Each robot wrist has a belt drive on either side of its fork, and one design of cover should close both, 600 a year in all. From the centre of the front pulley, on the fork's flat side face, the opening's rim is a long oval with end centres at 0 and 150 mm and an outer radius of 52 mm, 11 mm wide; M4 threads lie at (-46.5, 0), (196.5, 0), (30, ±46.5) and (120, ±46.5), and the tallest shaft end stands 11.5 mm above the face. A 2 mm foam gasket on the rim has to end up 1.4 mm thick, and the cover meets paint mist and daily wiping.

One cover fits both sides because the screw pattern mirrors about the long axis, so I keep the shape symmetrical that way, apart from the gate's flat. At 600 a year, one ABS mould serves both.

The shell is 16 mm high with 3 mm walls. On the squeezed gasket its roof lies 14.4 mm above the face, 2.9 mm clear of the shaft end. The sides lean in by 12° and the top edge is rounded, which releases it from the mould and makes it easy to wipe.

Six grooves sink the screw heads to seats 4 mm above the rim. A 7 mm foot under each reaches 1.4 mm below the rim and lands on the fork, so tightening cannot flatten the foam.

The gate must not mark the sealing face, so it gets a small upright flat, 8 mm wide and 3 high, on one long side.

The model, in FreeCAD:

```python
"""Side cover. The origin is on the front pulley's axis, at the cover's rim, which lies 1.4 above the fork's face once fitted; +z points away from the fork."""

import math
import FreeCAD as App
import Part
from FreeCAD import Vector

COVER_WALL, COVER_SEAT = 3, 4
SEAT_ROOT = 0.6
FOAM_GAP = 1.4
CLEAR = {3: 3.4, 4: 4.5, 5: 5.5, 6: 6.6, 8: 9, 10: 11, 12: 14}
HEAD = {3: 5.5, 4: 7, 5: 8.5, 6: 10, 8: 13, 10: 16, 12: 18}


def polar(radius, angle):
    return radius * math.cos(math.radians(angle)), radius * math.sin(math.radians(angle))


def rod(d, start, end, points=((0, 0),)):
    """Round bars or holes between two heights along an axis."""
    return [Part.makeCylinder(d / 2, end - start, Vector(x, y, start)) for x, y in points]


def slot(start, end, radius):
    """A round-ended outline about the line between two points at one height."""
    along = (end - start).normalize() * radius
    side = Vector(-along.y, along.x, 0)
    return Part.Wire([
        Part.LineSegment(start - side, end - side).toShape(),
        Part.Arc(end - side, end + along, end + side).toShape(),
        Part.LineSegment(end + side, start + side).toShape(),
        Part.Arc(start + side, start - along, start - side).toShape(),
    ])


FORK_RADIUS = 52
FORK_CENTRES = 150
SIDE_COVER_HOLES = [(-46.5, 0), (FORK_CENTRES + 46.5, 0), (30, 46.5), (30, -46.5), (FORK_CENTRES - 30, 46.5), (FORK_CENTRES - 30, -46.5)]


def stadium(z, inset=0):
    return slot(Vector(0, 0, z), Vector(FORK_CENTRES, 0, z), FORK_RADIUS - inset)


def flutes(part, points, outward, height, grow):
    """Sinks each screw into a groove down the cover's side, over a foot that limits the gasket's squeeze; grow adds the wall round it."""
    floor = -30 if grow else COVER_SEAT
    for point, angle in zip(points, outward):
        sections = []
        for rise in (0, (height - floor) / 2, height - floor):
            start = Vector(point[0], point[1], floor + rise)
            width = 8.4 + 1.6 * grow + 2 * rise * math.tan(math.radians(1.1))
            sections.append(slot(start, start + Vector(*polar(16, angle), 0), width / 2))
        groove = Part.makeLoft(sections, True, False)
        if not grow:
            root = [e for e in groove.Edges if abs(e.CenterOfMass.z - floor) < 1e-3]
            groove = groove.makeFillet(SEAT_ROOT, root)
        part = part.cut(groove)
        if not grow:
            part = part.fuse(rod(HEAD[4], floor - COVER_SEAT - FOAM_GAP, floor - 1, [point])[0])
    return part


SIDE_COVER_HEIGHT = 16
SIDE_GATE, GATE_PAD = (FORK_CENTRES / 2, FORK_RADIUS), (8, 3)  # a small upright flat that takes the gate, clear of the sealing rim


def side_cover_form(wall=0):
    height = SIDE_COVER_HEIGHT - wall
    taper = height * math.tan(math.radians(12))
    part = Part.makeLoft([stadium(0, wall), stadium(height, wall + taper)], True, True)
    top = [e for e in part.Edges if abs(e.CenterOfMass.z - height) < 1e-3]
    part = part.makeFillet(4 - wall, top)
    part = flutes(part, SIDE_COVER_HOLES, (180, 0, 90, -90, 90, -90), SIDE_COVER_HEIGHT + 1, wall)
    if not wall:
        corner = Vector(SIDE_GATE[0] - GATE_PAD[0] / 2, SIDE_GATE[1] - COVER_WALL / 2, 0)
        part = part.fuse(Part.makeBox(GATE_PAD[0], COVER_WALL / 2, GATE_PAD[1], corner))
    return part.removeSplitter()


part = side_cover_form().cut(side_cover_form(COVER_WALL))
for hole in rod(CLEAR[4], -30, 30, SIDE_COVER_HOLES):
    part = part.cut(hole)

result = part.removeSplitter()
Part.show(result)
```
